Under the floor of a vibrating machine head, this part carries the worm gearmotor that drives a chain up to the main shaft. From the gearmotor's output axis as datum, the floor's underside is 65.5 mm up; the floor is 4.76 mm steel, with ribs on its upper side 112 mm to left and right. The gearmotor has four M6 threads on a 75 mm circle, at 45 degrees, and its 24 mm shaft passes through this part. It must move 5 mm up and down to tension the chain, which pulls with 440 N. The gearmotor weighs 6.8 kg and is shaken sideways at 48 Hz, which puts an estimated 100 N m on the joint with the floor, either way. From 30 mm below the floor, everything passes an opening 224 mm wide. Twenty are made a year.

The shake, not the weight, decides this part. In a plate 120 mm wide and 6.35 mm thick, 100 N m gives only 100,000 / 15,240 = 7 MPa. The danger is the weld: its ends would lie on bare floor, 52 mm inside the ribs, and the thin plate would flex there 48 times a second. So the hanger flares at 45 degrees to 224 mm at the top, and the weld ends under the ribs. At the opening, 30 mm down, it has already narrowed to 172 mm. A 12 mm radius eases the corner where the flare begins.

It is one flat piece of S235, laser cut. Four upright slots, 6.6 mm wide, give the 10 mm of tensioning travel, and a 28 x 38 mm slot lets the shaft move with them.

CAD program (build123d, mm):

```python
"""Hanger. Carries the reducer; its slots tension the chain. It flares out to the floor's ribs, which take the gearmotor's sideways shake.
Drawn lying flat: the gearmotor's output axis is the origin, and y points up."""

from math import cos, radians, sin, tan
from build123d import *

AXIS_Z = 940                    # main axis above the ground under the machine
CLEARANCE = {4: 4.5, 5: 5.5, 6: 6.6, 8: 9.0, 10: 11.0, 12: 14.0, 16: 16.5, 22: 22.5}
TOP_Z = 775
MOUNT_H = 30
HEAD_Z = TOP_Z + MOUNT_H
FLOOR_RIB_X = 112
CHAIN_CENTRES = 200.5
OUTPUT_Z = AXIS_Z - CHAIN_CENTRES
REDUCER_PCD = 75
HANGER_W = 120
HANGER_T = 6.35
HANGER_BELOW = 52
TENSION = 10
HANGER_TOP_W, HANGER_LAND, HANGER_FLARE, HANGER_R = 2 * FLOOR_RIB_X, 4, 45, 12    # its top reaches under both floor ribs


def polar(radius, angle):
    return radius * cos(radians(angle)), radius * sin(radians(angle))


def circle_of(diameter, count, start=0):
    return [polar(diameter / 2, start + 360 * k / count) for k in range(count)]


REDUCER_SCREW_POINTS = circle_of(REDUCER_PCD, 4, 45)

top = HEAD_Z - OUTPUT_Z
flare_h = (HANGER_TOP_W - HANGER_W) / 2 * tan(radians(HANGER_FLARE))
with BuildPart() as part:
    with BuildSketch() as sketch:
        with Locations((0, top)):
            Rectangle(HANGER_W, top + HANGER_BELOW, align=(Align.CENTER, Align.MAX))
            Rectangle(HANGER_TOP_W, HANGER_LAND, align=(Align.CENTER, Align.MAX))
        with Locations((0, top - HANGER_LAND)):
            Trapezoid(HANGER_TOP_W, flare_h, HANGER_FLARE, rotation=180, align=(Align.CENTER, Align.MIN))
        foot, waist = sketch.vertices().group_by(Axis.Y)[:2]
        fillet(foot + waist, HANGER_R)
        SlotCenterToCenter(TENSION, 28, rotation=90, mode=Mode.SUBTRACT)
        with Locations(*REDUCER_SCREW_POINTS):
            SlotCenterToCenter(TENSION, CLEARANCE[6], rotation=90, mode=Mode.SUBTRACT)
    extrude(amount=HANGER_T)

result = part.part
```
